- An exchangeable inlet that aims the water at a pool cleaner's turbine. Owners change it by hand to suit their pump.
- Datum: centre of the opening's lower face; y back, z up (mm).
- Opening: 45 along x by 31 along y, narrowing upward by 0.6 degrees a side.
- Turbine chamber above: radius 40, axis along x at y 7, z 56. The rotor turns about y 9.5, its front side rising.
- Notches in the long sides, up to z 7.2: 24.6 wide in front, 18.6 behind. Through them the skirt channels at y ±21 must be closed.
- A window in each end wall: 10 wide, z 3.4 to 6.9.
- Flow 2 litres a second; suction up to 34 kPa pushes the part upward. Debris of 9 mm must pass.
- Chlorinated water and grit; 40,000 a year.

Suction already holds this part in, so it needs only a light catch for when the pump is off. ABS is tough, cheap and moulds accurately.

The nozzle narrows from 28 mm wide in front to 20 mm behind and is 20 mm deep. It ends at y 7, ahead of the rotor's axis, so the whole jet pushes the rising side. Its exit of about 450 mm² gives 0.002 / 0.00045 = 4.4 m/s, and 9 mm debris passes easily.

The outside clears the opening by about 0.28 mm a side, widening to 0.4 mm at its lower face, and the top follows the chamber at radius 40.3. Two tabs of different width close the skirt channels and let the part in only one way round.

Each end wall has a tongue between two slits, with a barb that reaches 0.45 mm past the opening's edge. Its lower face slopes at 30 degrees to the pull, so a finger in the nozzle draws the part out.

CAD program (CadQuery, mm):

```python
"""Throat. The origin lies 56 mm above the brief's datum, so the opening's lower face is at z = -56."""

import math
import cadquery as cq

DRAFT = 0.6
WALL = 2.5
SPLIT = 95
TYRE_R = 102.5
AXLE_Z = TYRE_R - SPLIT
BACKLASH = 0.08
FINE = 0.8
TURBINE_T = 13
TURBINE_SHIFT = 0.55
IDLER_T = 37
DRIVE_T = 44
DRIVE_SHIFT = -0.3
PINION_T = 10
FORWARD_T = 156
FORWARD_R = (FORWARD_T - PINION_T) / 2
DRIVE_Y = -math.sqrt(FORWARD_R**2 - AXLE_Z**2)
FRONT_IDLER_Y = DRIVE_Y + FINE * ((DRIVE_T + IDLER_T) / 2 + DRIVE_SHIFT)
IDLER_Y = (FRONT_IDLER_Y + FINE * IDLER_T, FRONT_IDLER_Y)
TURBINE_Y = IDLER_Y[0] + FINE * ((IDLER_T + TURBINE_T) / 2 + TURBINE_SHIFT) - BACKLASH
CHAMBER_R, CHAMBER_HALF, CHAMBER_OFFSET = 40, 25, 2.5
CHAMBER_Y = TURBINE_Y - CHAMBER_OFFSET
CHAMBER_OUT = CHAMBER_HALF + WALL
INLET_HALF_X, INLET_HALF_Y, INLET_Z = 22.5, 15.5, -56
THROAT_HALF, THROAT_BACK, THROAT_TOP, THROAT_TABS, THROAT_TAB_Z = 14, 7, -36, (12, 9), -48.8  # the medium throat
CATCH_W, CATCH_Z, CATCH_BARB, CATCH_BACK = 9, -52.5, 0.45, 30
CHANNEL_Y = 21

THROAT_WALL, THROAT_X, THROAT_Y = 1.6, INLET_HALF_X - 0.35, INLET_HALF_Y - 0.35
CATCH_CREST_Z = CATCH_Z + CATCH_BARB / math.tan(math.radians(CATCH_BACK)) + 0.2


def nozzle():
    """The nozzle's outline at the inlet, with rounded corners."""
    front = THROAT_WALL + 0.4 - THROAT_Y
    wire = cq.Wire.makePolygon(
        [
            cq.Vector(THROAT_HALF, front, INLET_Z),
            cq.Vector(THROAT_HALF - 4, THROAT_BACK, INLET_Z),
            cq.Vector(4 - THROAT_HALF, THROAT_BACK, INLET_Z),
            cq.Vector(-THROAT_HALF, front, INLET_Z),
        ],
        close=True,
    )
    wire = wire.fillet2D(2, [v for v in wire.Vertices() if v.Center().y < 0])
    return wire.fillet2D(7, [v for v in wire.Vertices() if v.Center().y > 0])


def chamber(grown):
    return (
        cq.Workplane("YZ", origin=(-CHAMBER_OUT, CHAMBER_Y, 0))
        .circle(CHAMBER_R + grown)
        .extrude(2 * CHAMBER_OUT)
    )


def throat_hollow():
    """The room round the nozzle, and the slits that free the two catches."""
    wall, x, y = THROAT_WALL, THROAT_X, THROAT_Y
    inlet = cq.Workplane("XY", origin=(0, 0, INLET_Z))
    height = THROAT_TOP - INLET_Z
    room = inlet.rect(2 * (x - wall + 0.15), 2 * (y - wall)).extrude(height, taper=DRAFT)
    nozzle_wall = (
        cq.Workplane("XY", origin=(0, 0, INLET_Z))
        .add(nozzle())
        .toPending()
        .offset2D(wall)
        .extrude(height, taper=-DRAFT)
    )
    slits = (
        cq.Workplane("XY", origin=(0, 0, INLET_Z))
        .rarray(2 * x, CATCH_W + 1.4, 2, 2)
        .rect(2 * wall + 0.6, 1.5)
        .extrude(height, taper=DRAFT)
    )
    return room.cut(nozzle_wall).union(slits).cut(chamber(2.3))


x, y = THROAT_X, THROAT_Y
throat = (
    cq.Workplane("XY", origin=(0, 0, THROAT_TAB_Z - 1))
    .rect(2 * x, 2 * y)
    .extrude(THROAT_TOP - THROAT_TAB_Z + 1, taper=DRAFT)
)
lower = (
    cq.Workplane(cq.Plane(origin=(0, 0, THROAT_TAB_Z - 1), xDir=(1, 0, 0), normal=(0, 0, -1)))
    .rect(2 * x, 2 * y)
    .extrude(THROAT_TAB_Z - 1 - INLET_Z, taper=DRAFT)
)
throat = throat.union(lower).cut(throat_hollow()).cut(chamber(0.3))
opening = (
    cq.Workplane("XY", origin=(0, 0, INLET_Z))
    .add(nozzle())
    .toPending()
    .extrude(THROAT_TOP - INLET_Z, taper=DRAFT)
)
throat = throat.cut(opening)

# tabs that close the skirt channels
for half, side in zip(THROAT_TABS, (-1, 1)):
    inner, outer = y - 1, CHANNEL_Y - 0.2
    tab = cq.Workplane("XY").box(2 * half, outer - inner, 2)
    throat = throat.union(tab.translate((0, side * (inner + outer) / 2, THROAT_TAB_Z - 1)))

# a catch in each end wall, free between two slits. Suction seats the throat; a finger in the nozzle pulls it out over the sloped barbs
root, crest = x - 0.5, INLET_HALF_X + CATCH_BARB
catches = (
    cq.Workplane("XZ")
    .polyline(
        [
            (root, CATCH_CREST_Z - 0.2 - (crest - root) / math.tan(math.radians(CATCH_BACK))),
            (crest, CATCH_CREST_Z - 0.2),
            (crest, CATCH_CREST_Z + 0.2),
            (root, CATCH_Z + 3.7),
        ]
    )
    .close()
    .extrude(CATCH_W / 2 - 0.5, both=True)
    .mirror("YZ", union=True)
)
throat = throat.union(catches)

result = throat
```
